When a floating pool robot meets the pool's wall, a free-turning wheel at each bow corner should let it slide along without marking the liner.

- Turns on an upright 5 mm stainless pin held at its lower end. That end is knurled, 5.25 mm across, and is pressed in from above, through the wheel.
- The housing is 22.5 mm high at the pin. Its back walls stand 22 mm from the pin's axis on one side and 27.5 mm on the other.
- The housing's outer edge is an arc of 15 mm radius about the pin; the wheel must stand 1 to 4 mm proud of it.
- Contact comes 10 to 11 mm above the housing's floor, at any angle.
- Impact: 5.5 kg at 0.2 m/s.
- Always splashed with chlorinated water, never greased.
- 40,000 a year.

An ungreased wheel on a wet steel pin calls for a plastic that slides by itself, so I choose acetal and run it straight on the pin, without a bush. Chlorine slowly attacks acetal, so it must be a copolymer, which stands it better than a homopolymer; how many seasons it lasts in pool water is still to be tested. It is injection moulded, parted at the middle of the tread.

At 35 mm across it stands 2.5 mm proud of the housing. The blow is small: half of 5.5 kg x 0.2² is 0.11 J. A solid wheel would only add mass and sink marks, so a 2 mm web with eight low spokes joins rim and hub.

The tread is 7 mm wide and rounded, so it has no edge to dig into a liner when the robot tilts. The hub is much longer, 21.5 mm, which leaves 1 mm of play in the housing and keeps the wheel from tipping on its pin. The bore is 5.4 mm in the middle and opens slightly toward both ends, so the two core pins draw out. A 5.2 mm bore would turn freely on the pin, but be 0.05 mm too tight for its knurled end, which would score the bore on its way to the housing's floor. At 5.4 mm the knurl passes with 0.15 mm to spare, and the hub still has a 1 mm wall at its ends. Pressed against a wall, the wheel shifts 0.2 mm inward on its pin and still stands 2.3 mm proud.

The model, in CadQuery:

```python
"""Roller. A spoked wheel with a round tread, on a long hub; z = 0 is the middle of the tread."""

import math
import cadquery as cq

LEAST_DRAFT = 0.53
ROLLER_Z = 105.5
ROLLER_D = 35
ROLLER_T = 7
ROLLER_HUB = 7.6
ROLLER_PIN = 5
SLOT_LOW = 95
SLOT_HIGH = 117


def tan(angle):
    return math.tan(math.radians(angle))


def relief(depth):
    """The least draft over a depth: the bore widens by it toward each end, so that its core pins come free."""
    return depth * tan(LEAST_DRAFT)


r, t, low, high, bore, hub = ROLLER_D / 2, ROLLER_T / 2, SLOT_LOW + 0.1 - ROLLER_Z, SLOT_HIGH - 0.4 - ROLLER_Z, ROLLER_PIN / 2 + 0.2, ROLLER_HUB / 2  # the bore passes the pin's knurled end, 5.25 across
wheel = (
    cq.Workplane("XZ")
    .moveTo(r - 2.6, -t)
    .threePointArc((r, 0), (r - 2.6, t))
    .polyline([(r - 3.4, t), (r - 3.5, 1), (hub + 0.2, 1), (hub, high), (bore + relief(high), high), (bore, 0),
               (bore + relief(-low), low), (hub, low), (hub + 0.2, -1), (r - 3.5, -1), (r - 3.4, -t)], includeCurrent=True)
    .close()
    .revolve(360, (0, 0), (0, 1))
)
spokes = (
    cq.Workplane("XY")
    .workplane(offset=1)
    .polarArray((r + hub - 3) / 2, 0, 360, 8)
    .rect(r - hub - 2.6, 1.1)
    .extrude(t - 1.2)
)

result = wheel.union(spokes)
```
